Each rear lamp of a forklift hangs below the rear cross tube of the driver's roof and needs something to be screwed to. Two per truck, 600 a year, the same piece left and right.

Datum: the middle of the lamp's flat back.

- Lamp: 232 x 56 mm, 26 mm deep, 0.22 kg, with two M5 threads 90 mm to each side of the middle.
- Cross tube: steel, 30 mm from front to back, its underside 32 mm above the datum. The lamp must not stick out behind it, where it would be knocked off.
- A corner post stands 122 mm to the outer side.
- Roof bars start level with the tube's front face, 22 mm above the datum. The screws go in from the front, below them.

The truck shakes on hard tyres.

The lamp is 26 mm deep and the tube 30 mm. A 3 mm plate set flush with the tube's front face therefore keeps the lens 1 mm inside the tube's rear face, and the tube takes the knocks.

The bracket is just that plate, S235, 244 x 64 mm. It reaches 32 mm up to the tube's underside and is welded there along its top edge, so it needs no fold and no screws of its own. It covers the lamp's back with 6 mm to spare at each end and 4 mm above and below. On the outer side it ends at the corner post.

Two 5.5 mm holes at 90 mm to each side take the lamp's screws. Their heads lie below the roof bars, where a key can reach them. Because the holes are symmetrical, the same plate fits both sides.

A 0.22 kg lamp loads the long weld very little, even when shaken. The plate is laser-cut and painted with the roof frame.

The model, in CadQuery:

```python
"""Tail bracket."""

import cadquery as cq

CLEAR = {3: 3.4, 5: 5.5, 6: 6.6, 8: 9, 10: 11, 12: 13.5, 16: 17.5}
THIN = 3
GUARD_X = 375
GUARD_Z = 1935
TUBE = (30, 50)
GUARD_INSIDE, GUARD_UNDER = GUARD_X - TUBE[0] / 2, GUARD_Z - TUBE[1] / 2
TAIL_LAMP_X = 238
TAIL_LAMP_Z = 1878
TAIL_SCREW_X = (-90, 90)


bracket = (
    cq.Workplane("XZ")
    .rect(2 * (GUARD_INSIDE - TAIL_LAMP_X), 2 * (GUARD_UNDER - TAIL_LAMP_Z))
    .pushPoints([(x, 0) for x in TAIL_SCREW_X])
    .circle(CLEAR[5] / 2)
    .extrude(-THIN)
)

result = bracket
```
